Behind the brake of a small robot joint, one piece must hold a cable tube's bearing, a two-sided angle reader and the drive's circuit board.

Datum: the brake flange's rear face; z to the rear.

- Motor housing: bore 61 mm, up to z = 3.
- Four M3 threads lie under the brake flange, on a 52 mm circle from 45°, for screws 30 mm long that enter 8 mm below the datum.
- Brake: 44 mm diameter, to z = 13.
- Magnet rings, 34 mm diameter: z = 14 to 18 and 25 to 29.
- Bearing 12 × 18 × 4, z = 20 to 24.
- Reader: a strip 9.8 mm wide, front face at z = 20.7 ±0.05, at 22.5°, its heads at 14.5 mm radius and its M3 screw at 26 mm.
- Board: 64 mm diameter, on 3 mm spacers at z = 29, three M3 screws on a 52 mm circle from 0°.
- Leads rise at 180°, 25.5 mm radius, and leave at 154°, 28 mm radius.
- 1,800 a year.

The reader works only if both magnet rings keep their distance, so one turned piece sets the heights of reader, bearing and board. I make it a 6061 cup over the brake, 60.96 mm outside to centre in the housing and 29 mm high.

The bore clears the brake by 0.5 mm. That leaves an 8 mm wall, thick enough for the screws on the 52 mm circle. Four long screws pass through it and clamp cup and brake together, with their heads sunk in 6 mm bores.

A web across the cup has the bearing seat in its middle. The seat is 0.03 mm larger than the bearing, because a press fit would pinch the thin ring; compound holds it. Above the web, a 35.5 mm recess takes the rear magnet ring.

A 10 mm slot milled to z = 20.7 locates the reader, and a 6.5 mm window lets its front head see the other ring. One side of the cup is cut away over 22 mm of width for the leads.

CAD program (FreeCAD, mm):

```python
"""Carrier 17. z counts from the joint's output face, so the brief's datum, the brake flange's rear face, is at z = 79.5 here."""

import math
import FreeCAD as App
import Part
from FreeCAD import Vector

PILOT_PLAY = 0.04  # on the diameter, off the shaft
BEARING_BOND = 0.03  # on the diameter, for retaining compound round a thin-section bearing, which a press fit would pinch
LEAD_IN = 0.5
CARRIER_SCREWS = 4
BOARD_SCREWS = 3
BOARD = 1.6
PITCH = {2: 0.4, 2.5: 0.45, 3: 0.5, 4: 0.7, 5: 0.8, 6: 1, 8: 1.25}
CLEAR = {2: 2.4, 2.5: 2.9, 3: 3.4, 4: 4.5, 5: 5.5, 6: 6.6, 8: 9}


class Cartridge:
    """One size of joint. z = 0 is the torque disc's face on the driven link; +z runs through gear and motor to the boards."""

    disc = (8, 18, 29, 9, 6)  # thickness, hub radius, inner radius of the rim, spoke width, beam width
    spline = (60, 6.5, 54)  # circular spline: outside, width, bolt circle
    cup = (17, 29, 5.5, 14.5, 21, 4)  # flexspline: length before the teeth, boss, boss thickness, bore, bolt circle, thread
    housing = (66, 79, 6, 73, 12)  # motor housing: outside, flange, flange thickness, mounting circle, front wall
    motor = (60, 10, 4.5, 43, 33, 18, 20)  # outside, stack, end winding, stator bore, rotor bore, slots, poles
    bearing = (17, 30, 7)  # motor bearings: bore, outside, width
    tube_seat = 18  # outside of the tube's rear bearing
    brake = (44, 15, 52)  # outside, height, screw circle
    board = (64, 10)  # drive board: outside, hole for the cable bush
    screws = (30, 20, 12, 12, 30)  # lengths: rim, spline, mounting, cup, carrier

    spline_z = property(lambda j: j.disc[0] + j.cup[0])
    front_z = property(lambda j: j.spline_z + j.spline[1])
    wall_z = property(lambda j: j.front_z + j.housing[4])
    stack_z = property(lambda j: j.wall_z + 1 + j.motor[2])
    plate_z = property(lambda j: j.stack_z + j.motor[1] + j.motor[2] + 2)
    plate = property(lambda j: j.bearing[2] + WAVE_SPRING + 2)
    brake_z = property(lambda j: j.plate_z + j.plate)
    carrier_z = property(lambda j: j.brake_z + BRAKE_FLANGE)
    shaft_end = property(lambda j: j.brake_z + j.brake[1] + 1 + ENCODER_RING)
    reader_z = property(lambda j: j.shaft_end + READ_GAP)
    tube_end = property(lambda j: j.reader_z + BOARD + READ_GAP + ENCODER_RING)
    tube_bearing_z = property(lambda j: j.tube_end - ENCODER_RING - RING_HUB - TUBE_BEARING)
    register = property(lambda j: j.motor[0] + 1)  # the motor housing's bore for rear plate and carrier


WAVE_SPRING = 3
BRAKE_FLANGE = 2
CARRIER_GRIP = 6  # how far the carrier's screws enter the rear plate
LEAD_WAY = (6, 5, 4)  # the carrier's opening: inward of the motor's lead, on each side of its way, corner radius
READ_GAP = 2.7  # magnet ring to the reader's board; the heads stand 0.5 from the rings
READER_W = 10
READER_ANGLE = 22.5
READ_WINDOW = 6.5
ENCODER_RING, RING_HUB = 4, 1
TUBE_BEARING = 4  # width of the cable tube's rear bearing
NOTCH_ANGLE, NOTCH_INSET = 154, 4  # the leads of motor and brake pass the drive board's edge here
SMALL = Cartridge()


def broken(points):
    """The corners of a half section; a third number chamfers that corner."""
    out = []
    for before, point, after in zip([points[-1], *points], points, [*points[1:], points[0]]):
        if len(point) == 2:
            out.append(point)
            continue
        for other in (before, after):
            share = point[2] / math.dist(point[:2], other[:2])
            out.append((point[0] + (other[0] - point[0]) * share, point[1] + (other[1] - point[1]) * share))
    return out


def half_section(points):
    """The face of a turned piece, from (radius, z) corners."""
    corners = [Vector(r, 0, z) for r, z in broken(points)]
    return Part.Face(Part.makePolygon(corners + corners[:1]))


def turned(section):
    return section.revolve(Vector(0, 0, 0), Vector(0, 0, 1), 360)


def polar(radius, angle, z=0.0):
    return Vector(radius * math.cos(math.radians(angle)), radius * math.sin(math.radians(angle)), z)


def circle_of(diameter, count, z=0.0, start=0.0):
    return [polar(diameter / 2, start + 360 * k / count, z) for k in range(count)]


def tapped(thread, depth):
    """Half section of a blind tapped hole below z = 0, with the tap drill's run-on and point."""
    core, end = (thread - PITCH[thread]) / 2, depth + 2 * PITCH[thread]
    return half_section([(0, 0), (thread / 2, 0), (thread / 2, -depth), (core, -depth), (core, -end), (0, -end - 0.6 * core)])


def holes(section, places):
    """A hole of this half section at each place."""
    cutter = turned(section)
    return [cutter.translated(place) for place in places]


def carrier_screw_places(j):
    """Under their heads. They clamp carrier and brake on the rear plate."""
    return circle_of(j.brake[2], CARRIER_SCREWS, j.brake_z - CARRIER_GRIP + j.screws[4], 45)


def board_screw_places(j, z=0.0):
    return circle_of(j.brake[2], BOARD_SCREWS, z)


def lead_radius(j):
    """The motor's leads rise here, between brake and housing."""
    return j.brake[0] / 2 + 3.5


def notch_place(j, z=0.0):
    return polar(j.board[0] / 2 - NOTCH_INSET, NOTCH_ANGLE, z)


def encoder_diameter(j):
    return j.tube_seat + 16


def carrier_profile(j):
    """A cup over the brake, centred in the motor housing. It holds the cable tube's rear bearing, the read heads and the drive board, and leads the board's heat away."""
    foot, room, recess, seat = (j.register - PILOT_PLAY) / 2, j.brake[0] / 2 + 0.5, encoder_diameter(j) / 2 + 0.75, (j.tube_seat + BEARING_BOND) / 2
    under, over = j.shaft_end + 1, j.tube_bearing_z + TUBE_BEARING
    return [(room, j.carrier_z, LEAD_IN), (foot, j.carrier_z, LEAD_IN), (foot, j.tube_end, 0.3), (recess, j.tube_end, 0.3), (recess, over), (seat, over, 0.3),
            (seat, j.tube_bearing_z), (seat - 1, j.tube_bearing_z), (seat - 1, under), (room, under)]


def reader_radii(j):
    """Along the reader's slot: its heads, the middle of the slot's round end, its screw."""
    heads = encoder_diameter(j) / 2 - 2.5
    return heads, heads + 1.5, j.brake[2] / 2


def lead_way(j):
    """The carrier's opening for the leads of motor and brake: x of its inner wall, and y of its sides."""
    return LEAD_WAY[0] - lead_radius(j), -LEAD_WAY[1], round(notch_place(j).y + LEAD_WAY[1])


def reader_slot(j, end):
    """Open outward, with a round inner end."""
    z, half, outside = j.reader_z, READER_W / 2, end + j.register
    a, b = Vector(end, -half, z), Vector(outside, -half, z)
    c, d = Vector(outside, half, z), Vector(end, half, z)
    round_end = Part.Arc(d, Vector(end - half, 0, z), a).toShape()
    wire = Part.Wire([Part.makeLine(a, b), Part.makeLine(b, c), Part.makeLine(c, d), round_end])
    slot = Part.Face(wire).extrude(Vector(0, 0, j.tube_end - z))
    return slot.rotated(Vector(0, 0, 0), Vector(0, 0, 1), READER_ANGLE)


j = SMALL

heads, end, screw_hole = reader_radii(j)
x, low, high = lead_way(j)
part = turned(half_section(carrier_profile(j)))

way = Part.makeBox(j.register, high - low, j.tube_end, Vector(x - j.register, low, 0))
way = way.makeFillet(LEAD_WAY[2], [e for e in way.Edges if e.BoundBox.ZLength > 1])

cutters = [way, reader_slot(j, end)]
cutters.append(Part.makeCylinder(READ_WINDOW / 2, j.tube_end + 1, polar(heads, READER_ANGLE)))
for place in carrier_screw_places(j):
    cutters.append(Part.makeCylinder(CLEAR[3] / 2, j.tube_end + 1, Vector(place.x, place.y, 0)))
    cutters.append(Part.makeCylinder(3, 10, place))
cutters += holes(tapped(3, 6.5), [polar(screw_hole, READER_ANGLE, j.reader_z), *board_screw_places(j, j.tube_end)])

for cutter in cutters:
    part = part.cut(cutter)

result = part.removeSplitter()
Part.show(result)
```
